A cover is needed for the moving piston drive on the carriage of a pipetting workstation, to keep fingers and splashes out at the front and sides. It rides with the carriage. In mm, x from the centreline, z up from the top of the carriage floor.
- Floor: 190 wide, 102 deep, 12 thick, with a mouth 113 wide open to the front, which the cover must also shut.
- Two arms stand on the floor at x ±63, up to z 117. Their front ends lie 1.5 behind the floor's front edge and have M4 threads at z 58.5.
- The M4 screws there have heads 7.6 across. The cover must come off with them eased, not removed.
- A bridge on the arms, 144 wide, begins 7 behind the floor's front edge.
- The column is 8 behind the floor.
- No load but handling; wiped with 70% ethanol.
- 200 a year.

Nothing loads this cover, so thin sheet will do: 1.52 mm steel DC01, laser-cut, bent twice and powder coated against the ethanol. It weighs about 0.55 kg (70,600 mm³ x 7.85 g/cm³).

It is a U, 190 mm wide, 102 deep and 116.5 high. Lying against the arms' ends, the sheet comes flush with the floor's front edge. It starts 0.5 mm above the floor and ends level with the arms. The rear is open toward the column.

A tab 112 mm wide hangs 12 mm down from the front and shuts the floor's mouth, with 0.5 mm free on each side.

Two keyholes let it off without taking out a screw. The 4.5 mm slot sits on the eased screw; raised 9 mm, the hood brings a 9 mm hole over the 7.6 mm head and pulls off forward. The bridge doesn't hinder this, because it stands inside the hood's outline.

The part in OpenSCAD (millimetres):

```openscad
// Hood. z = 0 is its lower edge, 0.5 above the top of the carriage floor; y = 0 is the column's front.

$fn = 96;

CLEARANCE = 4.5;  // M4
SHEET = 1.52;
BEND_R = 1.6;
GAP = 0.5;
HEAD = [112, 76];
BLOCK_Z = 237;
BLOCK_H = 53;
SEAL_PLATE_H = 16;
SEAL_Z = BLOCK_Z + BLOCK_H;
FLOOR_Z = SEAL_Z + SEAL_PLATE_H;
PLATE = 12;
ARM_X = 63;
ARM_Z = FLOOR_Z + PLATE;
ARM_TOP = 435;
FLOOR_X = 95;
FLOOR_Y = [-110, -8];
HOOD_Z = ARM_Z + GAP;

front = FLOOR_Y[0];
rear = FLOOR_Y[1];
height = ARM_TOP - HOOD_Z;
screw_z = (ARM_Z + ARM_TOP) / 2 - HOOD_Z;
eps = 0.01;

// Area between the sides, with its two front corners rounded
module bay(x, y, r) {
    hull() {
        for (side = [-1, 1])
            translate([side * (x - r), y[0] + r])
                circle(r);
        translate([-x, y[1] - 1])
            square([2 * x, 1]);
    }
}

// Bent sheet, open to the rear
module folded(h, t = SHEET, r = BEND_R) {
    linear_extrude(h)
        difference() {
            bay(FLOOR_X, [front, rear], r + t);
            bay(FLOOR_X - t, [front + t, rear + eps], r);
        }
}

module keyhole() {
    hull()
        for (y = [-8, 0])
            translate([0, y])
                circle(d = CLEARANCE);
    translate([0, -9])
        circle(4.5);
}

difference() {
    union() {
        folded(height);
        // shuts the mouth of the floor
        translate([-HEAD[0] / 2, front, -PLATE])
            cube([HEAD[0], SHEET, PLATE + 1]);
    }
    // keyholes
    for (x = [-ARM_X, ARM_X])
        translate([x, front + SHEET + eps, screw_z])
            rotate([90, 0, 0])
                linear_extrude(SHEET + 2 * eps)
                    keyhole();
}
```
